A carriage moving at up to 80 mm/s has to interrupt a slotted light sensor near each end of its travel. This part is the vane that does it.

Heights count from the axis's underside, distances outward from the carriage's side face. That face starts at height 50 and has two M3 threads at height 67, 12 mm apart along the travel. The sensors sit lower, on a fixed wall flush with the face. Their slots are open at the top and along the travel, run from 4.5 to 9.5 mm outward, and reach from height 40 up to 49. The vane must dip at least 5 mm into the slot without touching, and cut the beam when its middle is still 11 mm away, from either side. Dust and weld spatter are about; 600 a year are wanted.

The vane has to step outward between the carriage's face and the slot, so it is a strip with two 45 degree bends. I laser-cut it from 0.91 mm stainless steel 304 and fold it. It needs no coating, which would only add thickness in the slot.

A width of 22 mm puts each edge 11 mm from the middle, so the beam is cut at the same distance from both directions. The step is 6.5 mm: the blade then occupies 6.5 to 7.4 mm outward and has about 2 mm of air on both sides.

The slanted part ends at height 51.5, above the sensor's top, so only the flat blade enters the slot. It goes down to 42, which is 7 mm deep and 2 mm off the bottom. The upper end lies flat on the carriage up to height 72, with two 3.4 mm holes for the M3 screws.

CAD program (build123d, mm):

```python
"""Sensor flag."""

from build123d import *

Y = Vector(0, 1, 0)
Z = Vector(0, 0, 1)
CLEARANCE = {2: 2.4, 3: 3.4, 4: 4.5, 5: 5.5, 6: 6.6, 8: 9}
FLAG_T, FLAG_W, FLAG_Z, FLAG_SCREWS = 0.91, 22, 67, (-6, 6)


def rods(feet, way, d, length, mode=Mode.ADD):
    with Locations(*[Plane(foot, z_dir=way) for foot in feet]):
        Cylinder(d / 2, length, align=(Align.CENTER, Align.CENTER, Align.MIN), mode=mode)


def holes(mouths, way, d, depth):
    rods(mouths, way, d, depth, Mode.SUBTRACT)


def outline(points, radii=()):
    """A polygon; radii are (corner, radius)."""
    with BuildSketch() as sketch:
        with BuildLine():
            Polyline(*points, close=True)
        make_face()
        for corner, radius in radii:
            fillet(sketch.vertices().sort_by_distance((*corner, 0))[0], radius)
    return sketch.sketch


def band(points, t, radii):
    """The section of a bent sheet: points run along one face, the metal lies to their left, radii are the inside ones."""
    ways = [(Vector(b) - Vector(a)).normalized() for a, b in zip(points, points[1:])]
    lefts = [Z.cross(way) for way in (ways[0], *ways, ways[-1])]
    other = [tuple(Vector(p) + (a + b) * (t / (1 + a.dot(b))))[:2] for p, a, b in zip(points, lefts, lefts[1:])]
    corners = []
    for k, r in enumerate(radii, 1):
        turns_left = ways[k - 1].cross(ways[k]).Z > 0
        corners += [(points[k], r + t * turns_left), (other[k], r + t * (not turns_left))]
    return outline([*points, *other[::-1]], corners)


def prism(sketch, plane, length, mode=Mode.ADD):
    extrude(plane * sketch, length, dir=plane.z_dir, mode=mode)


with BuildPart() as part:
    prism(band([(0, FLAG_Z + 5), (0, 58), (6.5, 51.5), (6.5, 42)], FLAG_T, [FLAG_T] * 2), Plane.YZ.offset(-FLAG_W / 2), FLAG_W)
    holes([(u, 0, FLAG_Z) for u in FLAG_SCREWS], Y, CLEARANCE[3], FLAG_T)

result = part.part
```
